One of four legs under a nursery dresser; 80,000 are needed a year.

- The flat underside of the base rail is 152 mm above the floor. The rail is 70 wide, but its edges are rounded 1.5 mm, which leaves a flat 67 wide. The leg's axis is on its middle, upright.
- A bought M8 x 60 hanger bolt joins them. Its wood thread, 8 mm across and 42 long, goes into the leg on its axis; its metric end spins into a nut in the rail.
- A felt pad, 22 across and 2 thick, is stuck under the foot.
- Upright load: 450 N, when a child's weight on an open drawer brings everything onto the two front legs.
- Sideways load at the floor: 100 N in any direction.
- Parents fit it by hand, without tools. It is seen from all sides and gets mopped round.

The sideways load matters most: 100 N at 152 mm is 15 N·m at the top, and only one bolt resists it. So I make the top as broad as the rail allows, 66 mm. The leg then heels on a rim 33 mm from the bolt, which pulls with about 460 N. A 40 mm top would raise that to 760 N.

Beech holds the wood thread well. The pilot is 6 mm across and 45 deep, 3 more than the thread, so the bolt never bottoms.

Below, the leg tapers to 31 mm over its 150 mm length. The foot's edge is rounded 4 mm, which still leaves a flat for the 22 mm pad.

A round shape suits turning. Seat, hole and taper are cut in one chucking, so the seat comes out square to the bolt and clamps all round. Stain and varnish keep the mop water out.

The part in CadQuery (millimetres):

```python
"""Leg, upright; z = 0 is the underside of the foot, 2 mm above the floor."""

import cadquery as cq

LEG_H = 150
LEG_TOP_D = 66
LEG_FOOT_D = 31
LEG_FOOT_R = 4
HANGER_D = 8
LEG_HOLE_L = 45
PILOT = {3.5: 2.5, 4: 2.8, 4.2: 3, 5: 3.5, 8: 6}  # by the screw's diameter

leg = (
    cq.Workplane("XZ")
    .polyline([(0, 0), (LEG_FOOT_D / 2, 0), (LEG_TOP_D / 2, LEG_H), (0, LEG_H)])
    .close()
    .revolve(360, (0, 0), (0, 1))
    .faces("<Z")
    .edges()
    .fillet(LEG_FOOT_R)
    .faces(">Z")
    .workplane()
    .hole(PILOT[HANGER_D], LEG_HOLE_L)
)

result = leg
```
